Inside a robot's wrist a slim shaft passes motion down from a bevel wheel to the gear on the tool flange. Heights are given below the bevel gears' apex. The bevel wheel has an 8 mm bore, ends at 21 mm and takes a Ø3 cross pin at 16 mm. Two 10 × 19 × 5 ball bearings sit from 21 to 26 mm and from 93 to 98 mm. The flange gear, module 1 with 82 teeth shifted by −0.3, has its face from 100 to 110 mm and its axis 48 mm away; the shaft must turn 5.86 times as fast. Peak torque on the shaft is 3.8 N·m, reversing, in grease. With its bearings and wheel fitted, the shaft slides in from above through a 19 mm bore. We build 300 a year.

The ratio and the 48 mm centre distance give a 14-tooth pinion. Its root diameter is 12.1 mm, so a separate pinion on a 10 mm shaft would have a wall of about 1 mm. The teeth are therefore cut on the shaft itself.

It is turned from heat-treated 42CrMo4 and hobbed; the teeth are induction hardened and the journals ground afterwards. A shift of +0.3 keeps so small a pinion free of undercut and matches the gear's −0.3. The tip diameter is 16.6 mm, which passes the 19 mm bore. The teeth are 11 mm long, 1 mm more than the gear's face.

The lower bearing sits tight on a short journal, 0.01 mm over size. Above it the shank is 0.02 mm under 10 mm, so that bearing slides down freely and the upper one is bonded. The end is Ø8 for the bevel wheel.

The pinion overhangs the lower bearing by about 9.5 mm. A tooth load of 570 N bends the journal to 55 MPa, which is modest for this steel.

CAD program (CadQuery, mm):

```python
"""Wrist shaft."""

import math
import cadquery as cq

TIGHT = 0.01  # interference of the lower bearing's inner ring; its outer ring slides, so that the balls keep their clearance
BONDED = 0.02  # play of a ring that slides in with retaining compound


def polar(r, angle):
    return r * math.cos(math.radians(angle)), r * math.sin(math.radians(angle))


MODULE, TEETH, SHIFT, BACKLASH = 1, 14, 0.3, 0.04
SHAFT_BEARING, SHAFT_TOP, SHAFT_FOOT = (10, 19, 5), -22, -98
FLANGE_BEARING, FLANGE_BEARING_Z = (60, 90, 13), -125


def flank(steps=4):
    """(radius, half the tooth's angle in degrees) from the root to the tip of the involute pinion."""
    alpha = math.radians(20)
    pitch = MODULE * TEETH / 2
    base, root, tip = pitch * math.cos(alpha), pitch + MODULE * (SHIFT - 1.25), pitch + MODULE * (SHIFT + 1)
    half = (MODULE * (math.pi / 2 + 2 * SHIFT * math.tan(alpha)) - BACKLASH) / (2 * pitch) + math.tan(alpha) - alpha
    side = []
    for k in range(steps + 1):
        r = root + (tip - root) * k / steps
        a = math.acos(min(base / r, 1))
        side.append((r, math.degrees(half - math.tan(a) + a)))
    return side


def tooth_gaps(low, high):
    """What the hob takes out of a turned blank."""
    side, step = flank(), 360 / TEETH
    (root, foot), (tip, crest) = side[0], side[-1]
    gaps = cq.Workplane("XY", origin=(0, 0, low)).circle(tip + 1).moveTo(*polar(root, -foot))
    for k in range(TEETH):
        mid = k * step
        gaps = (
            gaps.spline([polar(r, mid - a) for r, a in side[1:]], includeCurrent=True)
            .threePointArc(polar(tip, mid), polar(tip, mid + crest))
            .spline([polar(r, mid + a) for r, a in side[-2::-1]], includeCurrent=True)
            .threePointArc(polar(root, mid + step / 2), polar(root, mid + step - foot))
        )
    return gaps.close().extrude(high - low)


WHEEL_PIN_D, WHEEL_PIN_Z = 3, -16
SPUR_Z = (FLANGE_BEARING_Z + FLANGE_BEARING[2] + 2, SHAFT_FOOT - 2)
TIP_R = MODULE * (TEETH / 2 + 1 + SHIFT)
JOURNAL_R, SHANK_R, JOURNAL_TOP = (SHAFT_BEARING[0] + TIGHT) / 2, (SHAFT_BEARING[0] - BONDED) / 2, SHAFT_FOOT + SHAFT_BEARING[2] + 1  # the lower bearing slides down the shank to its journal
EDGE = 0.3  # chamfer of the outside corners

WRIST_SHAFT = [
    (0, SPUR_Z[0] - 1),
    (TIP_R - EDGE, SPUR_Z[0] - 1),
    (TIP_R, SPUR_Z[0] - 1 + EDGE),
    (TIP_R, SPUR_Z[1] - EDGE),
    (TIP_R - EDGE, SPUR_Z[1]),
    (5.9, SPUR_Z[1]),
    (5.9, SHAFT_FOOT),
    (JOURNAL_R, SHAFT_FOOT),
    (JOURNAL_R, JOURNAL_TOP),
    (SHANK_R, JOURNAL_TOP),
    (SHANK_R, SHAFT_TOP + 1 - EDGE),
    (SHANK_R - EDGE, SHAFT_TOP + 1),
    (3.99, SHAFT_TOP + 1),
    (3.99, -8 - EDGE),
    (3.99 - EDGE, -8),
    (0, -8),
]

pin_hole = cq.Workplane("YZ", origin=(0, 0, WHEEL_PIN_Z)).circle(WHEEL_PIN_D / 2).extrude(5, both=True)

result = (
    cq.Workplane("XZ")
    .polyline(WRIST_SHAFT)
    .close()
    .revolve(360, (0, 0, 0), (0, 1, 0))
    .cut(tooth_gaps(SPUR_Z[0] - 1, SPUR_Z[1]))
    .cut(pin_hole)
)
```
